At the end of a roller conveyor, cartons run against this stop and wait for a gripper that comes down round them. Widths are from the middle of a carton that lies squared; heights are from the rollers' tops.

- It is carried by a cross beam 85 mm high, whose top is at +9. In front of the beam there are 16 mm before the nearest gripper finger.
- Cartons are 305 mm wide. One that isn't squared may lie anywhere between +152 and −457.
- The gripper's frames come down outside +154 and −157. Its jaw comes down open, reaching out to −395. Both stay above +45.
- A carton of up to 60 kg arrives at 0.18 m/s. Allow 500 N, up to 80 mm above the beam.
- 600 a year.

The stop has to be wide for stray cartons, yet open where the gripper moves. One flat plate with a gap does both.

The main panel is 290 mm wide, so it ends at ±145, about 9 mm inside the frames on one side and 12 mm on the other. The gap runs from −145 to −410, which clears the open jaw by 15 mm. A wing from −410 to −465 closes the far side. The gap is 265 mm, narrower than a carton, so none can slip through.

Below the gap a sill 80 mm high joins panel and wing. It ends 1 mm below the beam's top, well under the jaw, and gives a long weld.

The plate is 10 mm S235, laser-cut and 235 mm high. With 500 N at 80 mm above the beam the panel sees about 8 MPa. A carton at −457 ends at −152, so it misses the panel and, above the sill, leans on the wing alone. That is only 55 mm wide and sees about 44 MPa, still far below the 235 MPa at which S235 yields. In front of the beam the plate leaves over 6 mm to the finger. The upper corners are rounded.

The part in CadQuery (millimetres):

```python
"""Carton stop."""

import cadquery as cq

CARTON_STOP, STOP_WING, STOP_SILL = (290, 235, 10), (410, 465), 80  # its middle is narrower than the shut gripper; the jaw swings through the gap between it and the wing


def make_carton_stop():
    """Drawn from under the carton's middle, with y up from the plate's lower edge, which lies 72 below the rollers' tops."""
    (width, height, thick), (near, far) = CARTON_STOP, STOP_WING
    corner, root = 12, 20  # radii of the upper corners and of the gap's inner corners
    return (
        cq.Workplane("XY")
        .moveTo(-far, 0)
        .lineTo(width / 2, 0)
        .lineTo(width / 2, height - corner)
        .tangentArcPoint((width / 2 - corner, height), relative=False)
        .lineTo(-width / 2 + corner, height)
        .tangentArcPoint((-width / 2, height - corner), relative=False)
        .lineTo(-width / 2, STOP_SILL + root)
        .tangentArcPoint((-width / 2 - root, STOP_SILL), relative=False)
        .lineTo(-near + root, STOP_SILL)
        .tangentArcPoint((-near, STOP_SILL + root), relative=False)
        .lineTo(-near, height - corner)
        .tangentArcPoint((-near - corner, height), relative=False)
        .lineTo(-far + corner, height)
        .tangentArcPoint((-far, height - corner), relative=False)
        .close()
        .extrude(thick)
    )


result = make_carton_stop()
```
